A paramotor's propeller is clamped between the drive pulley and this plate, which spreads the load of six M6 bolts on a 60 mm circle over the propeller's hub. The propeller passes on 64 Nm at 2,700 rpm and pushes with up to 765 N; when the engine is shipped without one, the plate goes straight onto the pulley's 79 mm face, over a pilot 24.94 mm in diameter and 5 mm high, with M6 × 20 bolts in threads 17 mm deep. It is out in rain and sun in plain view, and 1,500 are needed a year.

Spreading six bolt loads over a hub that may be wood takes a stiff, flat disc. It is turned from 6061-T6, drilled in a jig and anodised orange, since it is in plain view.

At 80 mm across it covers the pulley's face, and leaves 4 mm of flat outside the 10 mm bolt heads. Its area is about 4,300 mm², so six bolts at 4 kN each press on the hub with some 5.5 N/mm².

The 25 mm bore slides over the pilot with 0.06 mm of play. A thickness of 5 mm ends flush with the pilot, and leaves the shipping bolts 15 mm in the thread, 2 mm short of its end. The holes are 6.6 mm, so that the bolts pass freely. The outer edge has a 1 mm chamfer on the visible side, and the bore a 0.5 mm one.

The model, in OpenSCAD:

```openscad
// Propeller plate.

$fn = 96;

PROP_PCD = 60;
PILOT_D = 25;
PLATE_D = 80;
PLATE_T = 5;

PROP_HOLE_D = 6.6;
OUTER_CHAMFER = 1;
PILOT_CHAMFER = 0.5;

eps = 0.01;

module plate() {
    rotate_extrude($fn = 192)
        polygon([
            [PILOT_D / 2, 0],
            [PLATE_D / 2, 0],
            [PLATE_D / 2, PLATE_T - OUTER_CHAMFER],
            [PLATE_D / 2 - OUTER_CHAMFER, PLATE_T],
            [PILOT_D / 2 + PILOT_CHAMFER, PLATE_T],
            [PILOT_D / 2, PLATE_T - PILOT_CHAMFER]
        ]);
}

difference() {
    plate();

    for (a = [30 : 60 : 330])
        rotate([0, 0, a])
            translate([PROP_PCD / 2, 0, -eps])
                cylinder(d = PROP_HOLE_D, h = PLATE_T + 2 * eps);
}
```
